A sprung vacuum pad presses labels onto cartons. Its plastic face needs a stiff part behind it that joins it to the guides. Datum: the pad's middle; x along it, z toward the front.

- Face: 215 × 150 mm, 12 mm thick. Open air channels in its back reach x ±92, z ±67 and must be closed airtight. Countersunk M4 screws come up through it at x ±75, z ±52.5 and x ±25, z ±31.5.
- On top, at z −52.5: two 12 mm guide pins at x ±26, with M6 threads in their ends; a stop screw with an M6 thread at x 0; a cylinder rod with an M4 thread at x 50.5.
- Vacuum elbow, G1/8, at x −75, z 63.
- At the end of travel, a block at x ±40, z −67 to −32 bears on the top.

Worst press: 350 N at x 0, z 10. 200 a year.

The face lies flat against the underside, so nothing may stand out there but the stop screw's tip, for which the face has a pocket. That sets the thickness. Each pin sits in a bored seat 3 mm deep, and the M6 countersunk head below needs 3.7 mm. In 8 mm of 6061 plate 1.3 mm remain between them; in 6 mm they would meet. The cylinder rod's M4 head is sunk 4.4 mm in a counterbore.

The plate measures 192 × 150 mm. It covers the channels with 4 mm to spare at each end and 8 mm along the sides.

With the block bearing on it, 350 N acts 42 mm in front of the block's edge. Counting only the block's 80 mm of width, less two 4 mm screw holes on that line, that is 14,700 / 768 = 19 MPa.

The plate is milled, its pin seats are bored, and the M4, M6 and G1/8 threads go right through. It is painted.

The part in CadQuery (millimetres):

```python
"""Pad back."""

import cadquery as cq


def grid(xs, ys):
    return [(x, y) for x in xs for y in ys]


CLEARANCE = {3: 3.4, 4: 4.5, 5: 5.5, 6: 6.6, 8: 9, 12: 13.5}
COUNTERBORE = {4: 8, 6: 11, 8: 15}
SUNK_HEAD = 2.24  # ISO 10642: head over nominal size
G18 = 9.73
PAD = (215, 150)
BACK_T = 8
BACK_L = 192
MOUNT_WIDE = 80
PAD_PINS = (-26, 26)
PAD_PIN_Z = -52.5
PAD_PIN_D = 12
PAD_PIN_SEAT = 3
PAD_PIN_FIT = PAD_PIN_D + 0.03  # the seat of a pin
PAD_CYLINDER = (21, 32, 51.5)
PAD_CYLINDER_X = (MOUNT_WIDE + PAD_CYLINDER[0]) / 2
PAD_ROD_SINK = 4.4
CHANNEL_ROWS = [21 * k for k in range(-3, 4)]
PAD_SCREWS = [*grid((-75, 75), (-52.5, 52.5)), *grid((-25, 25), (-31.5, 31.5))]
VACUUM_PORT = (-75, CHANNEL_ROWS[-1])

# VACUUM_PORT and the other spots are (x, z) on the face at y = 0
back = (
    cq.Workplane("XZ")
    .rect(BACK_L, PAD[1])
    .extrude(-BACK_T)
    .edges("|Y")
    .fillet(5)
    .pushPoints(PAD_SCREWS)
    .hole(4)
    .pushPoints([(0, PAD_PIN_Z)])
    .hole(6)
    .pushPoints([(x, PAD_PIN_Z) for x in PAD_PINS])
    .cskHole(CLEARANCE[6], SUNK_HEAD * 6, 90)
    .pushPoints([(PAD_CYLINDER_X, PAD_PIN_Z)])
    .cboreHole(CLEARANCE[4], COUNTERBORE[4], PAD_ROD_SINK)
    .pushPoints([VACUUM_PORT])
    .hole(G18)
    # pin seats, sunk from the face at y = BACK_T
    .copyWorkplane(cq.Workplane("XZ", origin=(0, BACK_T, 0)))
    .pushPoints([(x, PAD_PIN_Z) for x in PAD_PINS])
    .circle(PAD_PIN_FIT / 2)
    .cutBlind(PAD_PIN_SEAT)
)

result = back
```
